We need insulation between the narrow sides of a row of battery cells and the earthed steel hoops that hold the row together.

The row has ten film-wrapped cells with 1 mm gaps, 409 mm long in all. Each narrow side is 97 mm wide. The cells measure 148 mm across their two narrow sides, and the hoops' inner faces are 150 mm apart. Two hoops, each 16 mm wide, run lengthwise, centred 32 mm either side of the middle. Insulated end plates close the row at both ends, and a flat moulding lies across the cells' tops.

The row lies on one of these sides. Between the hoops it rests on a foam strip, 400 x 44 mm, which may carry all ten cells at 1.15 kg each.

Up to 657 V DC can stand between cells and hoops. The housing is sealed; outside it is -10 to 40 °C. Flame-retardant material is required. Quantity: 120,000 a year, two for each row.

Cell film alone is a poor barrier against the edges of a steel hoop at up to 657 V. A solid sheet of flame-retardant polycarbonate goes between them, cut on a steel-rule die.

One piece, 409 x 97 mm, covers all ten cells and the nine gaps between them, so no joint lies under a hoop between the row's ends. It ends where the insulated end plates begin. The hoops do cross the butt joint there; in it only 1 mm of air and the cell's film insulate, but the liner and the end plate hold the hoops off the film. At 97 mm wide it is flush with the cells and doesn't lift the moulding on their tops.

The thickness is (150 - 148) / 2 = 1 mm. That fills the space between cells and hoops, so the hoops lie flat against the liner.

The lower liner also passes the cells' weight to the foam strip. Ten cells weigh 10 x 1.15 x 9.81 = 113 N; over 400 x 44 mm that is 0.006 N/mm², which the sheet hardly feels.

The model, in FreeCAD:

```python
"""Side liner."""

import FreeCAD as App
import Part
from FreeCAD import Vector

CELLS = 10
CELL_T = 40
CELL_H = 97
PAD_GAP = 1
SIDE_LINER = 1
CELL_PITCH = CELL_T + PAD_GAP
STACK_L = CELLS * CELL_PITCH - PAD_GAP

length = STACK_L
width = CELL_H
t = SIDE_LINER

liner = Part.makeBox(length, width, t, Vector(-length / 2, -width / 2, -t / 2))
corners = [e for e in liner.Edges if e.BoundBox.ZLength > t / 2]
result = liner.makeFillet(1, corners)

Part.show(result)
```
